- Leads a robot joint's wiring through the hollow motor, and turns with the output to bring its angle to an encoder at the back.
- Datum: the stop in the output flange where the part begins.
- Output flange: 17 mm bore, 7.5 mm deep, bonded.
- Motor shaft: spins round this part at up to 3600 rpm, bore 18 mm.
- Steady bearing: 17 mm bore, from 96.3 to 100.3 mm. It must slide on and off for service.
- Encoder ring: threaded M17 x 0.5 from 100.8 mm; its inner stop rests on the part's end at 103.2 mm.
- Wiring: two bundles, 3.7 and 2.2 mm thick, threaded through with bare contacts. They twist by a full turn each way. Plastic bushes, bought to suit, press into both ends.
- Load: only the drag of bearing and wiring.
- Yearly need: 1500.

The load is next to nothing; what counts is running true inside a spinning shaft. The tube is 103.2 mm long and turned from 6061-T6, and its outside is ground to 16.96 mm. That slides through the steady bearing and leaves a thin bond line in the flange. It also leaves 0.52 mm all round to the motor shaft.

One plain diameter serves the bond, the bearing and the encoder ring's fine thread, so the tube can be ground in one pass and has no step to stop the bearing coming off.

The bore is 14 mm. The two bundles measure 5.9 mm side by side, so they have room to twist and their contacts pass easily. The remaining wall of about 1.5 mm is enough for a thread of 0.5 mm pitch. Both ends are chamfered 0.2 mm, and the tube is anodised.

The model, in build123d:

```python
"""Large cable tube, along z. It begins on the output flange's stop at z = 7.5, so take 7.5 off a height here to get the brief's."""

import math
from types import SimpleNamespace as Sizes
from build123d import *

UPPER_ARM = 420  # J2 to J3
FOREARM = 395  # J3 to J4
POSE = (-19, -2, 70, 112, 25, 0)  # J1 to J6, from the arm standing straight up
JOINT_GAP = 0.5  # between a housing and the link that it turns against
LARGE = Sizes(
    name="Large", r=57.5, r_top=58.5, neck_z=65, neck_end=73.5, seam_z=110, top_z=133,
    band=10.5, groove=56, cap_round=9, cap_lip=4.7, cap_wall=2.5,
    ear_r=49, ear_angles=(48, 132, 228, 312), ear=4,
    socket=52, neck_bore=50, neck_m=4, neck_screws=10, neck_screw=12, pin=4, pin_length=10,
    chamber=54.5, sleeve=47.5, pocket_x=43, rear_z=90,
    retainer=55, retainer_t=6, retainer_pcr=50, retainer_m=4, retainer_screws=8, retainer_screw=10,
    seal_in=35, seal_out=39, seal_t=5,
    roller_in=30, roller_out=45, roller_t=13, roller_pcr=37.1, roller=4.9,  # crossed rollers 60 x 90 x 13
    hub_z=15, hub_lip=35.5, hub_lip_t=2, dish=30, dish_z=6, dish_floor=-4.5,
    cup_z=19, cup=31.75, boss=20, boss_bore=10, boss_t=5.3, boss_pcr=15, boss_m=6, boss_screws=8, boss_screw=25, nut_t=7,  # strain wave set 25
    dowel=4, dowel_r=17, dowel_length=20, nose=12.5, nose_seal=19,
    spline=42.5, spline_t=10, spline_pcr=37.5, spline_m=4, spline_screw=16, web_z=51, web_t=7, ratio=120,
    stator=42.5, stator_bore=31.5, stack_z=64.5, stack=16, coil=5, rim=2.2, rotor_bore=25.5, key=6,  # frameless motor 85 x 16
    ball_in=15, ball_out=21, ball_t=7, ball_boss=24.5, wave_in=17.5, wave_t=0.5, wave_h=2, keeper_screw=10,  # bearings 6806
    shaft_bore=9, journal=14, flats=26, ring_m=24, tube=8.5, tube_wall=1.5, steady=11.5, steady_t=4,  # the tube runs in a bearing 6703
    clip_t=1.5, clip_groove=13.3, clip_edge=2.4, clip_back=3.2, clip_lug=4.7, clip_wide=4, clip_gap=4.2, clip_hole=2,  # circlip DIN 471 28 x 1.5
    plate=51.5, plate_z=94, post_r=47, posts=5, post=22, pad=4,
    brake=36, brake_t=14, brake_pcr=32.5, brake_screw=25, brake_sink=0, ring=22, reader_hole=11,
    board=52, notch_x=40.5, notch_w=18, bracket_angle=108, phase_lead=2,
    tube_plug=-2, neck_plug=32, motor_plug=(31, -17.5), brake_plug=(33, 14), encoder_plug=(24, 27),  # mouths of the sockets
)
WRIST = Sizes(
    name="Wrist", r=40.5, r_top=41.3, neck_z=48, neck_end=52.5, seam_z=81, top_z=103,
    band=8.5, groove=39.2, cap_round=7, cap_lip=3.7, cap_wall=2.2,
    ear_r=34, ear_angles=(60, 180, 300), ear=3.2,
    socket=36, neck_bore=34.5, neck_m=3, neck_screws=6, neck_screw=8, pin=3, pin_length=8,
    chamber=38.1, sleeve=33.2, pocket_x=28, rear_z=63.5,
    retainer=39, retainer_t=4, retainer_pcr=35.6, retainer_m=2.5, retainer_screws=8, retainer_screw=8,
    seal_in=27, seal_out=30, seal_t=3,
    roller_in=25, roller_out=33, roller_t=8, roller_pcr=28.75, roller=3.2,  # crossed rollers 50 x 66 x 8
    hub_z=2.5, hub_lip=27.5, hub_lip_t=1.5, dish=30, dish_z=-2.5, dish_floor=-4.5,
    cup_z=6, cup=21.6, boss=13.6, boss_bore=5.5, boss_t=3.6, boss_pcr=9.5, boss_m=5, boss_screws=6, boss_screw=18, nut_t=6,  # strain wave set 17
    dowel=3, dowel_r=11, dowel_length=16, nose=6.5, nose_seal=13,
    spline=30, spline_t=6.5, spline_pcr=27, spline_m=3, spline_screw=12, web_z=34, web_t=6, ratio=100,
    stator=30, stator_bore=21.5, stack_z=45.5, stack=10, coil=4.5, rim=1.8, rotor_bore=16.5, key=4,  # frameless motor 60 x 10
    ball_in=8.5, ball_out=13, ball_t=5, ball_boss=15.8, wave_in=10.7, wave_t=0.3, wave_h=1.4, keeper_screw=8,  # bearings 6803
    shaft_bore=5.5, journal=7.5, flats=14, ring_m=14, tube=5, tube_wall=1, steady=7.5, steady_t=3,  # the tube runs in a bearing 6700
    clip_t=1, clip_groove=7.15, clip_edge=1.4, clip_back=2.2, clip_lug=3.6, clip_wide=3.4, clip_gap=3.3, clip_hole=1.7,  # circlip DIN 471 15 x 1
    plate=36.8, plate_z=66.5, post_r=33.5, posts=4, post=20, pad=3.2,
    brake=25.5, brake_t=12, brake_pcr=22, brake_screw=20, brake_sink=1.3, ring=14, reader_hole=6,
    board=37.2, notch_x=28, notch_w=16, bracket_angle=135, phase_lead=1.6,
    tube_plug=-10, neck_plug=17.5, motor_plug=(19, -15.7), brake_plug=(22, 13.6), encoder_plug=(10, 21),  # mouths of the sockets
)
KEEPER_GAP = 0.4
LIP_T = 1.2
TUBE_FIT = 0.02
RING_T = 3
RING_STOP = 0.8
for j in LARGE, WRIST:
    j.roller_z = j.retainer_t + j.roller_t  # shoulder of the output bearing
    j.spline_z = j.web_z - j.spline_t
    j.wave_z = j.spline_z + 0.5  # wave generator
    j.clip_z = j.wave_z - j.clip_t - 0.1  # its circlip's groove
    j.nut_z = j.cup_z + j.boss_t + j.nut_t  # floor of the shaft seal's seat
    j.dowel_z = j.nut_z - j.dowel_length - 1
    j.lip_z = j.web_z + j.ball_t + j.wave_h  # the front motor bearing floats on its wave washer
    j.boss_z = j.lip_z + 1
    j.rotor_z, j.rotor_t = j.stack_z - 2, j.stack + 4
    j.back_z = j.plate_z - LIP_T - j.ball_t  # the rear one locates the shaft
    j.keeper_pcr = j.ball_out + 4.3
    j.under_z = j.back_z + KEEPER_GAP  # underside of the rear plate
    j.spigot_z = j.under_z - 1.5
    j.hub_top = j.plate_z + 4.3  # of the brake's hub
    j.ring_z = j.plate_z + j.brake_t + 0.5
    j.steady_z = j.ring_z - 0.7 - j.steady_t
    j.reader_z = j.ring_z + RING_T + 0.5
    j.board_z = j.plate_z + j.post
    j.post_angles = [(k + 0.5) * 360 / j.posts for k in range(j.posts)]
BASE_H = 92.5
BASE_TURN = 127  # the cable leaves at the rear left
BOLT_SEAT = 22
FOOT_BOLT = 30
BEND_Z = 46


def eased(*corners):
    """A half section from its corners (r, z); a third number chamfers that corner."""
    points = []
    for k, (r, z, *chamfered) in enumerate(corners):
        for other in (corners[k - 1], corners[(k + 1) % len(corners)]) if chamfered else ():
            share = chamfered[0] / math.dist((r, z), other[:2])
            points.append((r + (other[0] - r) * share, z + (other[1] - z) * share))
        if not chamfered:
            points.append((r, z))
    return points


def half_section(points):
    return Face(Wire.make_polygon([(r, 0, z) for r, z in points]))


def annulus(inner, outer, z, height, chamfer=None):
    ease = (chamfer,) if chamfer else ()
    return eased((inner, z, *ease), (outer, z, *ease), (outer, z + height, *ease), (inner, z + height, *ease))


def neck(j):
    """The mouth of a housing's neck, z outward."""
    return Pos(j.neck_end, 0, j.neck_z) * Rot(0, 90, 0)


def tube_end(j):
    return j.ring_z + RING_T - RING_STOP


def cable_tube_section(j, stock=0.0):
    return annulus(j.tube - j.tube_wall, j.tube - TUBE_FIT + stock, j.dish_z + 1.5, tube_end(j) - j.dish_z - 1.5, 0.2)


BASE_MOUTH = Pos(0, 0, BASE_H)
BEND_MOUTH = Pos(0, 0, -LARGE.band) * Rot(180, 0, 0)
BODY_MOUTH = Rot(180, 0, 0)
BENCH = Pos(0, 0, FOOT_BOLT - BOLT_SEAT)  # the steel bench top that the foot bolts go into
BASE = BENCH * Rot(0, 0, BASE_TURN)


def placed(pose):
    gap, back = Pos(0, 0, JOINT_GAP), Pos(0, 0, -JOINT_GAP)
    o1 = BASE * BASE_MOUTH * gap
    h1 = o1 * Rot(0, 0, 180 + pose[0] - BASE_TURN)
    o2 = h1 * neck(LARGE) * gap
    h2 = o2 * Rot(0, 0, 180 - pose[1])
    h3 = h2 * Pos(UPPER_ARM, 0, 0) * Rot(0, 0, 180)
    o3 = h3 * Rot(0, 0, 180 - pose[2])
    bend = o3 * back * BEND_MOUTH.inverse()
    h4 = bend * Pos(FOREARM, 0, BEND_Z - WRIST.neck_z) * Rot(0, 0, 180)
    o4 = h4 * Rot(0, 0, 180 + pose[3])
    h5 = o4 * back * neck(WRIST).inverse()
    o5 = h5 * Rot(0, 0, pose[4] - 90)
    h6 = o5 * back * neck(WRIST).inverse()
    o6 = h6 * Rot(0, 0, pose[5])
    return [h1, h2, h3, h4, h5, h6], [o1, o2, o3, o4, o5, o6], bend, o6 * back * BODY_MOUTH.inverse()


H, O, BEND, TOOL = placed(POSE)
LARGE.housings, LARGE.outputs, WRIST.housings, WRIST.outputs = H[:3], O[:3], H[3:], O[3:]
LARGE.mouths = [BASE * BASE_MOUTH, *(h * neck(LARGE) for h in H[:3]), BEND * BEND_MOUTH]
WRIST.mouths = [*(h * neck(WRIST) for h in H[3:]), TOOL * BODY_MOUTH]
L = LARGE
j = L

with BuildPart() as tube:
    revolve(half_section(cable_tube_section(j)), Axis.Z)

result = tube.part
```
